- A gripper's second finger swings on this part, through 61° and back at each grip.
- Datum: the face of a fixed plastic pad, at the pivot axis.
- Pad: an M2.5 thread on the axis, in a brass insert 3.5 mm across and 3 mm long that lies flush with the pad's face and takes the bush's end. The screw is tightened fully, and the finger must still turn freely.
- Finger: bore 5.0 mm. Its toothed root is 6.5 mm thick and must neither rub on the pad nor come off.
- Next to it, the driving finger's teeth come within 4.6 mm of the axis.
- Side load: about 10 N in a steady grip, 50 N if the servo stalls against this finger.
- No lubrication by the user; dry classroom.
- One per gripper, 60 a year.

The screw has to be tight while the finger stays loose, so the bush takes the clamping and the finger runs on the bush. Brass C360 turns cleanly and runs dry against plastic. The piece is turned, drilled and parted off in one chucking.

The bearing length is 6.9 mm for a root of 6.5 mm, which leaves 0.4 mm for a 0.2 mm ring and 0.2 mm of end play once the bush is clamped on the pad. Its 4.92 mm diameter gives 0.08 mm in the finger's bore. At 50 N the pressure is 50 / (4.92 × 6.5) = 1.6 MPa, which is light for this pair.

A flange 7.5 mm across and 0.6 mm thick keeps the finger on. At a radius of 3.75 mm it stays clear of the driving finger's teeth. The bore is 2.6 mm, close to the M2.5 screw, so that the screw centres the bush. A 0.3 mm chamfer at the far end leads it into the finger.

The flange holds the finger on one side only: with the bush alone, the finger would slide through the whole 0.4 mm and rub on the pad. A second flange wouldn't pass the finger's bore. So a loose brass ring with a 5.0 mm bore, 7.5 mm across and 0.2 mm thick, goes between finger and pad; it is asked of the gripper's designer, one per gripper, and until it is added, the need to keep the finger off the pad is missed. The ring leaves 6.9 − 6.5 − 0.2 = 0.2 mm of end play. Round the bush's chamfer the ring can shift by 0.14 mm, and at a radius of 3.89 mm it still clears the driving finger's teeth. It is laid on the pad before the finger, and the bush's end must go through it, not clamp it.

CAD program (build123d, mm):

```python
"""Finger bush. The flange's outer face lies on z = 0."""

from build123d import *

BUSH_D = 4.92
BUSH_L = 6.9  # the finger's root, a loose 0.2 ring between it and the pad, and 0.2 of end play
BUSH_BORE = 2.6
BUSH_FLANGE_D, BUSH_FLANGE_T, BUSH_EDGE = 7.5, 0.6, 0.3

end = BUSH_FLANGE_T + BUSH_L
with BuildPart() as bush:
    with BuildSketch(Plane.XZ):
        Polygon((BUSH_BORE / 2, 0), (BUSH_FLANGE_D / 2, 0), (BUSH_FLANGE_D / 2, BUSH_FLANGE_T), (BUSH_D / 2, BUSH_FLANGE_T), (BUSH_D / 2, end - BUSH_EDGE), (BUSH_D / 2 - BUSH_EDGE, end), (BUSH_BORE / 2, end), align=None)
    revolve(axis=Axis.Z)

result = bush.part
```
